- **Job:** the main piece of a bicycle stem. It joins the handlebar to the fork's steerer.
- **Datum:** the point on the steerer's axis level with the bar's axis. X runs to the bar, Y along it, Z up.
- **Steerer:** 28.6 mm; its top leans 7° towards +X. Spacers and top cap bear 18.5 mm below and 21.5 mm above the datum, along the steerer. The body slides freely until locked, then holds 50 N m.
- **Bar:** 31.8 mm, axis at X = 60, parallel over 45 mm. It must not turn below 80 N m.
- **Front plate:** its rear faces stand at X = 61 when clamped and must not touch the body then. Four M5 bolts at Y ±12.5, Z ±20 reach back to X = 50.5 and pull 5 kN each.
- **For the steerer grip:** two M5 × 20 bolts at 5 kN, with 8 mm washers 1 mm thick; position free.
- **Load:** 1,600 N at the bar, forward and down at 45°, with fatigue.
- **Limits:** 100 g; outdoors, rain and sweat.
- **Quantity:** 50,000 a year, at low cost.

Fatigue and 50,000 a year point to a forging in aluminium 6061-T6, milled where it fits. It lies on its side in the dies, with 3° of draft.

The collar is a 35 mm tube with a 3 mm slit at the back. Its wall grows from 2.2 mm in front to 4.2 mm at the back, where two pairs of lugs take the pinch bolts. Each bolt passes freely through one lug and threads into the other for 9 mm.

A 29 × 34 mm oval tube carries the load. At 1,600 N square to it and 60 mm away, it sees 96,000 / 1,860 = 52 MPa. Its 2.5 mm wall leaves a hollow milled from the front, which saves about 46 g; a solid body would break the 100 g limit.

The joint faces stop at X = 59. That leaves a 2 mm gap to the plate and 8.5 mm of engaged thread. The bar seat is bored to 31.85 mm, to measure 31.8 mm under 0.025 mm of paint.

The model, in CadQuery:

```python
"""Body."""

from math import cos, radians, sin, tan

import cadquery as cq

LENGTH, RISE = 60, 7
STEERER_D = 28.6  # seat for a 1 1/8 inch threadless steerer
BAR_D = 31.8  # seat for a 31.8 oversize handlebar
PAINT = 0.025
SEAT_D = BAR_D + 2 * PAINT  # as bored: the seat is painted, and is then the bar's size
DRAFT = 3
EASE = 0.5
COLLAR_D, COLLAR_H, COLLAR_UP, COLLAR_BACK, RIM_R = 35, 40, 1.5, 1, 1
SLIT, SLIT_EASE = 3, 0.75
PINCH_X, PINCH_Z, PINCH_R, PINCH_FLARE = -18.5, 10, 6.5, 25  # the lugs widen toward the collar
PINCH_HALF, PINCH_FLANK, PINCH_EDGE, PINCH_BLEND = 11, 25, 1.5, 2  # backs of the lugs
PINCH_SEAT = 8.5  # slit's middle to the floor under the head; the lower bolt comes from the far side
TUBE_W, TUBE_H, TUBE_R, WALL = 29, 34, 12.5, 2.5
TUBE_JOIN, COLLAR_BLEND, CRADLE_BLEND = 28, 4, 8
HOLLOW_W, HOLLOW_H, HOLLOW_R = TUBE_W - 2 * WALL, TUBE_H - 2 * WALL, TUBE_R - WALL
HOLLOW_END, END_R = 18, 2  # blind end
GAP = 2  # between the joint faces with a bar in place
JOINT_X = LENGTH - GAP / 2
CLAMP_HALF, BOLT_Y, BOLT_Z, LUG_R, EDGE_R = 20, 12.5, 20, 6.25, 1.5
OUTER_FLANK, INNER_FLANK, SHOULDER_R, SADDLE_Z, SADDLE_R = 15, 35, 4, 18, 4.5
CRADLE_R, CRADLE_SLOPE, CRADLE_TAPER = 21, 30, 1
LUG_L = 16  # a hole this deep comes out at the back of a lug
CROWN_X = 19
THREAD = 5
CLEAR_D = 5.5
RECESS_D, RECESS_R = 10, 1  # DIN 974-1 counterbore for M5
LUG_TOP = BOLT_Z + LUG_R
COLLAR = cq.Location((0, 0, 0), (0, 1, 0), RISE) * cq.Location((0, 0, COLLAR_UP))
BOLTS = [(y, z) for z in (BOLT_Z, -BOLT_Z) for y in (-BOLT_Y, BOLT_Y)]
PINCH_SEATS = [
    COLLAR * cq.Location((PINCH_X, -s * PINCH_SEAT, s * PINCH_Z), (1, 0, 0), s * 90) for s in (1, -1)
]


def slope(angle):
    return tan(radians(angle))


def new_edges(part, *before):
    """The edges of a part that lie on no edge of the solids it was made from."""
    old = cq.Compound.makeCompound([edge for solid in before for edge in solid.edges().vals()])
    return part.edges().filter(
        lambda e: old.distance(cq.Vertex.makeVertex(*e.positionAt(0.4).toTuple())) > 1e-3
    )


def rounded_bar(width, height, radius, start, length):
    """A bar along X with a rounded rectangular section."""
    bar = cq.Workplane("YZ", origin=(start, 0, 0)).rect(width, height).extrude(length)
    return bar.edges("|X").fillet(radius)


def clamp(saddle=SADDLE_Z):
    """The bar clamp's outline in depth: four lugs, and a saddle between each pair or, without one, a drafted roof."""
    half = CLAMP_HALF + 1
    outer, inner = 90 - OUTER_FLANK, INNER_FLANK - 90 if saddle else DRAFT
    # the corner where the two flanks of a lug would meet
    lean, reach = radians((outer + inner) / 2), LUG_R / cos(radians((outer - inner) / 2))
    y, z = BOLT_Y + reach * sin(lean), BOLT_Z + reach * cos(lean)
    shoulder = (half, z - (half - y) * slope(outer))
    if saddle:
        foot = y + (z - saddle) / slope(inner)
        top = [shoulder, (y, z), (foot, saddle), (-foot, saddle), (-y, z), (-half, shoulder[1])]
    else:
        top = [shoulder, (y, z), (0, z + y * slope(inner)), (-y, z), (-half, shoulder[1])]
    part = (
        cq.Workplane("YZ", origin=(TUBE_JOIN, 0, 0))
        .polyline(top + [(-p[0], -p[1]) for p in top])
        .close()
        .extrude(JOINT_X - TUBE_JOIN)
    )
    part = part.edges("|X").filter(lambda e: abs(abs(e.Center().z) - z) < 0.01).fillet(LUG_R)
    if saddle:
        part = part.edges("|X").filter(lambda e: abs(abs(e.Center().y) - foot) < 0.01).fillet(SADDLE_R)
    return part


def collar():
    """The solid collar with its two pinch lugs and the rear half of the extension."""
    flare = radians(PINCH_FLARE)
    touch = (-PINCH_R * sin(flare), PINCH_R * cos(flare))
    root = (touch[0] + 2 * PINCH_R * cos(flare), touch[1] + 2 * PINCH_R * sin(flare))
    lug = (
        cq.Workplane("XZ", origin=(PINCH_X, 0, 0))
        .moveTo(*touch)
        .threePointArc((-PINCH_R, 0), (touch[0], -touch[1]))
        .lineTo(root[0], -root[1])
        .lineTo(*root)
        .close()
        .extrude(COLLAR_D / 2, taper=DRAFT)
    )
    back = cq.Plane((PINCH_X, -PINCH_HALF, 0), (0, 0, 1), (-slope(PINCH_FLANK), -1, 0))
    lug = lug.cut(cq.Workplane(back).rect(2 * COLLAR_D, 2 * COLLAR_D).extrude(COLLAR_D))
    lug = lug.faces("<Y").edges("not >X").fillet(PINCH_EDGE)
    lug = lug.mirror("XZ", union=True)
    lugs = cq.Workplane("XY").newObject(
        [lug.val().moved(COLLAR * cq.Location((0, 0, z))) for z in (PINCH_Z, -PINCH_Z)]
    )

    barrel = cq.Workplane(cq.Plane(COLLAR * cq.Location((-COLLAR_BACK, 0, 0)))).cylinder(
        2 * COLLAR_H, COLLAR_D / 2
    )
    tube = rounded_bar(TUBE_W, TUBE_H, TUBE_R, 0, TUBE_JOIN)
    part = new_edges(barrel.union(tube), barrel, tube).fillet(COLLAR_BLEND)
    part = new_edges(part.union(lugs), part, lugs).fillet(PINCH_BLEND)
    return part.intersect(cq.Workplane(cq.Plane(COLLAR)).box(2 * LENGTH, 2 * LENGTH, COLLAR_H))


def cradle():
    """The bar cradle as forged, with each pair of lugs still under one roof, and the front half of the extension."""
    nose, high, ahead = LENGTH - CRADLE_R / cos(radians(CRADLE_SLOPE)), LUG_TOP + 5, LENGTH + 3

    rear, front = [CLAMP_HALF + (x - JOINT_X) * slope(CRADLE_TAPER) for x in (0, 2 * LENGTH)]
    taper = (
        cq.Workplane("XY")
        .polyline([(0, -rear), (2 * LENGTH, -front), (2 * LENGTH, front), (0, rear)])
        .close()
        .extrude(LENGTH, both=True)
    )
    flanks = clamp(saddle=None).intersect(taper)
    flanks = (
        flanks.edges()
        .filter(lambda e: abs(e.tangentAt(0.5).x) > 0.9 and abs(e.Center().y) > BOLT_Y + LUG_R)
        .fillet(SHOULDER_R)
    )

    heel = nose + high * slope(CRADLE_SLOPE)
    touch = (
        LENGTH - CRADLE_R * cos(radians(CRADLE_SLOPE)),
        CRADLE_R * sin(radians(CRADLE_SLOPE)),
    )
    block = (
        cq.Workplane("XZ")
        .moveTo(*touch)
        .threePointArc((LENGTH - CRADLE_R, 0), (touch[0], -touch[1]))
        .lineTo(heel, -high)
        .lineTo(ahead, -high)
        .lineTo(ahead, high)
        .lineTo(heel, high)
        .close()
        .extrude(CLAMP_HALF + 5, taper=DRAFT)
        .mirror("XZ", union=True)
    )
    tube = rounded_bar(TUBE_W, TUBE_H, TUBE_R, TUBE_JOIN, LENGTH - TUBE_JOIN)
    part = new_edges(block.union(tube), block, tube).fillet(CRADLE_BLEND)
    return new_edges(part.intersect(flanks), part, flanks).fillet(EDGE_R)


def recess():
    """The room for a bolt's head, standing on its floor."""
    return cq.Workplane("XY").circle(RECESS_D / 2).extrude(CROWN_X).faces("<Z").edges().fillet(RECESS_R)


body = collar()
body = body.faces(cq.selectors.ParallelDirSelector(cq.Plane(COLLAR).zDir)).edges().fillet(RIM_R)
body = body.union(cradle())

# saddles; their rear edges are only tumbled
saddles = (
    cq.Workplane("YZ", origin=(TUBE_JOIN, 0, 0))
    .rect(2 * BOLT_Y + LUG_R, 3 * LUG_TOP)
    .extrude(JOINT_X - TUBE_JOIN)
    .cut(clamp())
)
body = body.cut(saddles)

# steerer seat
steerer = cq.Workplane(cq.Plane(COLLAR)).cylinder(2 * COLLAR_H, STEERER_D / 2)
body = new_edges(body.cut(steerer), body, steerer).chamfer(EASE)

# handlebar seat
bar = cq.Workplane("XZ", origin=(LENGTH, 0, 0)).cylinder(3 * CLAMP_HALF, SEAT_D / 2)
bored = body.cut(bar)
body = bored.faces(">X").edges().add(new_edges(bored, body, bar)).chamfer(EASE)

# hollow
hollow = rounded_bar(HOLLOW_W, HOLLOW_H, HOLLOW_R, HOLLOW_END, LENGTH)
hollow = hollow.faces("<X").edges().fillet(END_R)
body = new_edges(body.cut(hollow), body, hollow).chamfer(EASE)

# tapped right through the lugs
body = body.cut(
    cq.Workplane("YZ", origin=(JOINT_X, 0, 0)).pushPoints(BOLTS).circle(THREAD / 2).extrude(-LUG_L)
)

# slit
slit = (
    cq.Workplane(cq.Plane(COLLAR * cq.Plane.named("YZ").location))
    .rect(SLIT, COLLAR_H)
    .extrude(-COLLAR_D)
    .pushPoints([(0, COLLAR_H / 2), (0, -COLLAR_H / 2)])
    .polygon(4, SLIT + 2 * SLIT_EASE)
    .extrude(-COLLAR_D)
)
body = body.cut(slit)

# clear through one lug, tapped in the other
pinch_bolt = (
    recess()
    .union(cq.Workplane("XY").cylinder(2 * PINCH_SEAT, CLEAR_D / 2))
    .union(cq.Workplane("XY").cylinder(2 * COLLAR_D, THREAD / 2))
)
for seat in PINCH_SEATS:
    body = body.cut(cq.Workplane(obj=pinch_bolt.val().moved(seat)))

result = body
```
